Close the underside of a pet feeder's dock and carry what stands inside. Datum: room floor z 0, dock axis x = y = 0, front toward −y. Feet leave 0.5 mm below.

The housing's inner wall is ±61 mm at y −20, ±65 at y 47 and ends at y 77.6; its front, between x ±55, is an arc of radius 63.2 about (0, −12.5). Its screw bosses end at z 3.8, at (±56, 49) and (±34, 68).

Carry:
- a 3 mm, 120 g steel weight, underside z 2.4, 4.7 mm holes at (±30, 21.5)
- liner feet, underside z 9.1, holes at (±47, 34.5)
- a USB socket board, underside z 20.5, holes at (−38, 34) and (−38, 48), pushed toward +x with 20 N at z 23.7
- a 30 mm coil, underside z 5.4 at (0, −30), up in a hollow of the pad described below
- the coil's board, 24 × 12 × 3 mm, glued flat on the plate at (0, −6)

A 315 g robot rolls overhead at x ±22.5, on a pad, underside z 4.9 at y −30 and 0.5 lower from y −35 to −23; the thin floor round it is at 4.8, and the floor's ledge under the pad's rim, 73 to 80 mm across about (0, −22), hangs 0.85 mm lower. Coil and floor rise 3.5° rearward. 20,000 a year.

Everything stands on one level, at different heights, so this is a moulded ABS plate, 1.4 mm thick, with posts and ribs drawn upward. The edge stays 0.3 mm inside the housing's wall, and 0.8 mm at the front. Four cups sink the screw heads above the underside, with 1.2 mm of plastic under each housing boss.

Ribs 1.2 mm thick follow the wheel tracks and the floor's sides, cut to the 3.5° slope, so that the thin floor can't sag under the robot. A slanted ring seats the coil, and a land at the front gives the floor something to stick to.

The socket's posts are tall, so each has a gusset on the side away from the push. With 10 N a post acting 6.2 mm above the gusset's end, 62 N·mm on an 8 mm³ section gives about 8 MPa, which ABS takes easily. These posts are cored from below against sink marks. The weight's posts stop 0.1 mm below its top, so its screws clamp the steel through 6 mm washers; their 4.2 mm heads alone would miss the steel round its 4.7 mm holes.

The part in CadQuery (millimetres):

```python
"""Base plate. The cover under the base. Base and tower are the housing, the apron is the base's front, and the ball is the robot"""

import math
import cadquery as cq


def sin(degrees):
    return math.sin(math.radians(degrees))


def cos(degrees):
    return math.cos(math.radians(degrees))


def tan(degrees):
    return math.tan(math.radians(degrees))


def pair(x, y):
    return [(x, y), (-x, y)]


DRAFT = 0.6
PILOT, CLEAR, BOSS, HEAD_ROOM = 1.7, 2.4, 4.4, 4.8  # for 2.2 mm thread-forming screws
PILOT_DEPTH = 6.5
CORNER_R = 0.7
OVAL_HALF = 12.5
TOWER_R = 61
TOWER_TOP = 146.5
FOOT_H = 0.5
RAMP, PAD_Z, BALL_Y = 3.5, 6.1, -30  # the base is a wedge, 2.2 high at the lip that the ball climbs; PAD_Z is its height under the ball
BASE_PLAN = [(0, -93), (14, -92), (28, -88.5), (41, -82), (51, -72), (57, -59), (60.3, -44), (62.3, -28), (63.6, -12), (64.7, 4), (65.8, 20), (66.8, 36),
             (67, 47), (64.5, 56), (58, 63), (49, 70.5), (38, 75), (26, 78), (13, 79.3), (0, 79.6)]  # its right half
BASE_WALL = 2
USB_X, USB_Y, USB_Z, USB_SCREWS = -38, 41, 20.5, 7  # power inlet, on the left side and away from the bowl
USB_POSTS = [(USB_X, USB_Y + y) for y, _ in pair(USB_SCREWS, 0)]
BASE_SCREWS = pair(56, 49) + pair(34, 68)
FLOOR_T = 1.3
PAD_T = 1.2
DIMPLE, DIMPLE_L = 0.5, 12  # a hollow under each wheel holds the parked ball against four times the slope
KEEL_H = 1.9
LINER_SCREWS = pair(47, 34.5)
LINER_FOOT_Z = 9
PLATE_T, SEAT_Z, SEAT_T = 1.4, 2.6, 1.2  # base plate and its screw seats
PLATE_LAND = (-20, 20, -70, -63)  # from x to x and y to y: here the bay floor's tape holds the front of the plate
WEIGHT_Z = 2.4
WEIGHT_T = 3
WEIGHT_SCREWS = pair(30, 21.5)
WEIGHT_HOLES, WEIGHT_RESTS = [(x, y, BOSS + 0.3) for x, y in WEIGHT_SCREWS], pair(20, 58)
TX_COIL_D = 30
TX_COIL_T = 1.6
KEEL_T = 1  # over the coil: Qi allows 5 mm between the coils
TX_COIL_Z = KEEL_H - KEEL_T - TX_COIL_T
TRACK = 45
TYRE_W = 4


def tower_r(z):
    return TOWER_R + (TOWER_TOP - z) * tan(DRAFT)


def floor_z(y):
    return PAD_Z + (y - BALL_Y) * tan(RAMP)


RAMP_PLANE = cq.Plane(origin=(0, BALL_Y, PAD_Z), xDir=(1, 0, 0), normal=(0, -sin(RAMP), cos(RAMP)))


def post(d, root, tip, x=0, y=0, draft=DRAFT):
    """A round boss, or the pin that forms a hole."""
    at, way, high = cq.Vector(x, y, root), cq.Vector(0, 0, tip - root), abs(tip - root)
    if draft:
        return cq.Workplane(obj=cq.Solid.makeCone(d / 2 + high * tan(draft), d / 2, high, at, way))
    return cq.Workplane(obj=cq.Solid.makeCylinder(d / 2, high, at, way))


def rib(x0, x1, y0, y1, root, tip, r=0, draft=DRAFT):
    """A rib or block with corners of radius r, or the steel that forms a pocket."""
    def plan(more):
        sketch = cq.Sketch().rect(x1 - x0 + 2 * more, y1 - y0 + 2 * more)
        return sketch.vertices().fillet(r + more).reset() if r else sketch

    return (
        cq.Workplane("XY", origin=((x0 + x1) / 2, (y0 + y1) / 2, root))
        .placeSketch(plan(abs(tip - root) * tan(draft)), plan(0).moved(cq.Location(cq.Vector(0, 0, tip - root))))
        .loft(ruled=True)
    )


def over_ramp(rise):
    """All that lies more than rise over the bay's floor."""
    return cq.Workplane(RAMP_PLANE).workplane(offset=rise).center(0, 30).rect(180, 300).extrude(220 - rise)


def base_steps():
    """The distance along the base's points, from chord to chord."""
    steps = [0.0]
    for a, b in zip(BASE_PLAN, BASE_PLAN[1:]):
        steps.append(steps[-1] + math.dist(a, b))
    return steps


def base_stations():
    """Round the base: each point, its outward normal, the nearest point of the tower's spine, and the ledge between tower and edge."""
    steps = base_steps()
    line = cq.Edge.makeSpline([cq.Vector(x, y, 0) for x, y in BASE_PLAN], [cq.Vector(1, 0, 0), cq.Vector(-1, 0, 0)], parameters=steps)
    for (x, y), step in zip(BASE_PLAN, steps):
        point, spine = cq.Vector(x, y, 0), cq.Vector(0, max(-OVAL_HALF, min(OVAL_HALF, y)), 0)
        way = line.tangentAt(step, mode="parameter")
        yield point, cq.Vector(way.y, -way.x, 0), spine, (point - spine).Length - tower_r(floor_z(y))


def base_ring(place, z):
    """A closed curve round the base through place(station), level at z."""
    steps = base_steps()
    points = [place(*station) for station in base_stations()]
    points = [cq.Vector(p.x * (0 < k < len(points) - 1), p.y, z) for k, p in enumerate(points)]
    ways = [cq.Vector((points[1] - points[0]).Length / steps[1], 0, 0),
            cq.Vector(-(points[-1] - points[-2]).Length / (steps[-1] - steps[-2]), 0, 0)]
    right = cq.Edge.makeSpline(points, ways, parameters=steps, scale=False)
    return cq.Wire.assembleEdges([right, right.mirror("YZ")])


def under_base(inset):
    """Inside the base's wall; under the apron, which is solid, it follows the tower."""
    def place(point, normal, spine, ledge):
        if point.y < -20:
            return point - (point - spine).normalized() * (ledge - min(ledge, 2.2) + BASE_WALL + inset)
        return point - normal * (BASE_WALL + inset)
    return place


def backing(x, more):
    """Under a wheel's hollow, on the ramp's plane"""
    inner, outer, half_l = TRACK / 2 - TYRE_W / 2 - 1.3 - more, TRACK / 2 + TYRE_W / 2 + 4.3 + more, DIMPLE_L / 2 + more
    x0, x1 = sorted((math.copysign(inner, x), math.copysign(outer, x)))
    block = rib(x0, x1, 1 - half_l, 1 + half_l, -PAD_T + more, -PAD_T - DIMPLE, r=1, draft=10)
    return cq.Workplane(obj=block.val().moved(cq.Location(RAMP_PLANE)))


top = FOOT_H + PLATE_T
posts, weight_tip = ((LINER_SCREWS, LINER_FOOT_Z + 0.05, top), (USB_POSTS, USB_Z, USB_Z - PILOT_DEPTH)), WEIGHT_Z + WEIGHT_T - 0.1

plate = cq.Workplane(obj=cq.Solid.extrudeLinear(base_ring(under_base(0.3), FOOT_H), [], cq.Vector(0, 0, PLATE_T)))
for x in (-TRACK / 2, TRACK / 2):  # ribs under the wheels' tracks
    plate = plate.union(rib(x - 0.6, x + 0.6, -48, 0, top, 9).cut(over_ramp(-PAD_T)).cut(backing(x, 0.5)))
for x in (-50, 50):  # and under the floor's sides
    plate = plate.union(rib(x - 0.6, x + 0.6, -36, 24, top, 9).cut(over_ramp(-FLOOR_T)))
plate = plate.union(
    post(TX_COIL_D - 6, top, 7, 0, BALL_Y).cut(post(TX_COIL_D - 8.6, 8, top, 0, BALL_Y)).cut(over_ramp(TX_COIL_Z))
)  # the coil's seat

gusset = rib(-0.7, 0.7, 0, 9, top, USB_Z - 3).intersect(
    cq.Workplane("YZ").polyline([(0, top), (8.5, top), (3.5, USB_Z - 3), (0, USB_Z - 3)]).close().extrude(2, both=True)
)
for x, y in USB_POSTS:  # they take the push of the USB plug
    plate = plate.union(gusset.rotate((0, 0, 0), (0, 0, 1), -90).translate((x, y, 0)))

for x, y in BASE_SCREWS:
    plate = (
        plate.union(post(HEAD_ROOM + 2.4, top, SEAT_Z + SEAT_T, x, y))
        .cut(post(HEAD_ROOM, FOOT_H, SEAT_Z, x, y))
        .cut(post(CLEAR, SEAT_Z, SEAT_Z + 2, x, y, 0))
    )
for places, tip, floor in posts:
    for x, y in places:
        plate = plate.union(post(BOSS, top, tip, x, y)).cut(post(PILOT, tip, floor, x, y, 0))
for x, y in USB_POSTS:  # the tall posts are cored
    plate = plate.cut(post(2.2, FOOT_H, USB_Z - PILOT_DEPTH - 1.2, x, y))


def is_root(edge):
    """An inside corner on the level face at top; the plate's own outline is a spline."""
    box = edge.BoundingBox()
    return edge.geomType() != "BSPLINE" and abs(box.zmin - top) < 0.01 and abs(box.zmax - top) < 0.01


plate = plate.edges().filter(is_root).fillet(CORNER_R)

plate = plate.union(rib(*PLATE_LAND, top, 4, r=2).cut(over_ramp(-FLOOR_T)))
for x, y, d in WEIGHT_HOLES:  # the weight's seats
    plate = plate.union(post(d + 3, top, WEIGHT_Z, x, y))
for x, y in WEIGHT_RESTS:
    plate = plate.union(post(BOSS, top, WEIGHT_Z, x, y))
for x, y in WEIGHT_SCREWS:
    plate = plate.union(post(BOSS, top, weight_tip, x, y)).cut(post(PILOT, weight_tip, 0, x, y, 0))

result = plate
```
